Two lids of a pool cleaner hang on 4 mm hinge pins in notches that are open at the bottom. Find a way to shut two of these notches, one of the front lid and one of the rear, so that the pins cannot drop out.

Origin: midway between two bosses for 2.9 mm tapping screws, which are 28 mm apart. The pins' axes cross 27 mm to each side of the origin, with the notches' lower faces level with the bosses. The forks' middles lie 3.2 mm inboard of the line through the bosses, and the moving hinge arms begin 5 mm inboard.

The worst load comes from suction on a lid: about 40 N down on each of the two pins, because the notch at a pin's other end stays open. Always in chlorinated water, out of sight, fitted from below. 40,000 a year.

A single flat strip can shut both notches and use both screws, so I make it 64 mm long, 5 mm past each pin's axis. It is 9 mm wide: enough to shut the notches, and still 0.5 mm clear of the swinging arms.

The pins press down 13 mm outside the screws, or about 10.2 mm outside the edges of their heads. With 40 N there, the bending moment is 410 N mm. The section beside the 3.3 mm hole is 5.7 mm wide and 1.5 mm thick, which gives 410 / 2.14 = 192 MPa. Soft 316 yields at about 205 MPa, so the margin is thin and has to be tested. A plastic strip would have to be much thicker.

Outline and both holes are pierced and blanked from strip in one stroke, then tumbled to take off the burr. The corners have a 1.5 mm radius. The piece is alike on both faces and both ends, so it cannot be fitted wrongly.

The model, in CadQuery:

```python
"""Hinge keeper. z = 0 is its underside; the bosses meet its top face, at z = 1.5."""

import cadquery as cq

CLEAR = {2.9: 3.3, 3: 3.4, 3.5: 3.9, 4: 4.5, 4.2: 4.6, 5: 5.5}
HINGE_X = 27
KEEPER = (2 * HINGE_X + 10, 9)
KEEPER_R = 1.5
KEEPER_T = 1.5
KEEPER_X = 14

result = (
    cq.Workplane("XY")
    .rect(*KEEPER)
    .extrude(KEEPER_T)
    .edges("|Z")
    .fillet(KEEPER_R)
    .faces(">Z")
    .workplane(origin=(0, 0, KEEPER_T))
    .pushPoints([(-KEEPER_X, 0), (KEEPER_X, 0)])
    .hole(CLEAR[2.9])
)
```
